Two plates, one above and one below, tie the front of a snow plough's push frame to the upright pivot on which the blade turns. Design that plate.

Use the pivot as origin, x forward. A steel sleeve of 24.8 mm outside diameter stands there, and must end up fixed in your part. Two 40 mm square tubes come from behind, one each side: their centrelines start at x -133, y ±184, run inward at 56 degrees to the direction of travel, and end after 175 mm. The plate lies on their flat faces, 20 mm from mid-height. Two lugs for the lifting rod need a straight rear edge at x -77, within 19 mm of the middle. The blade's own plates sweep past 29 mm from mid-height.

Pushing also tilts the blade, so one plate of the pair can take up to 5.3 kN at the pivot, in any level direction. Salt spray; 600 a year.

Between the tube faces and the blade's plates there are 9 mm. I take 5 mm of that, which leaves 4 mm of running gap. The load is modest: 5.3 kN on a 24.8 mm sleeve in 5 mm plate gives 43 MPa. So it is S235, laser-cut, welded and powder coated.

The outline follows the parts it joins. Each wing ends square across its tube and overlaps it by about 45 mm, for weld length on both sides. Each wing's outer edge is flush with the tube's side, so the weld has no land there: it fills the groove over the tube's rounded edge. The rear edge runs straight at x -77 for the lifting lugs.

In front, the plate is rounded at 36 mm about the pivot, which leaves 23 mm of steel round the hole. An arc leads from there into each wing. Where the two meet, at x 0, y ±36, the edge turns by 25 degrees in a sharp inside corner, a slight notch. The steel beside the hole carries 5.3 kN / (2 x 23.4 mm x 5 mm) = 23 MPa, a tenth of what S235 yields at, so the corner may stay. The hole is 25.1 mm, so the sleeve slips in before welding.

CAD program (build123d, mm):

```python
"""Apex plate. The origin lies 249 mm behind the pivot, on the plate's underside."""

from math import cos, radians, sin
from build123d import *

ARM = 40
ARM_Y = 184
ELBOW_U = 116
CRANK = 56
DIAGONAL = 175
APEX_T, APEX_U, APEX_R, PIVOT_U = 5, 172, 36, 249
SLEEVE_HOLE = 25


def polar(radius, angle):
    return Vector(radius * cos(radians(angle)), radius * sin(radians(angle)))


way, out = polar(1, -CRANK), polar(ARM / 2, 90 - CRANK)
elbow = Vector(ELBOW_U, ARM_Y)
heel = elbow + way * ((APEX_U - ELBOW_U + out.X) / way.X)
toe, waist = elbow + way * (DIAGONAL - 5) + out, Vector(PIVOT_U, APEX_R)
with BuildPart() as plate:
    with BuildSketch():
        with BuildLine():
            Polyline((APEX_U, 0), heel - out, heel + out, toe)
            TangentArc(toe, waist, tangent=way)
            RadiusArc(waist, (PIVOT_U + APEX_R, 0), APEX_R)
            mirror(about=Plane.XZ)
        make_face()
        with Locations((PIVOT_U, 0)):
            Circle(SLEEVE_HOLE / 2 + 0.05, mode=Mode.SUBTRACT)
    extrude(amount=APEX_T)

result = plate.part
```
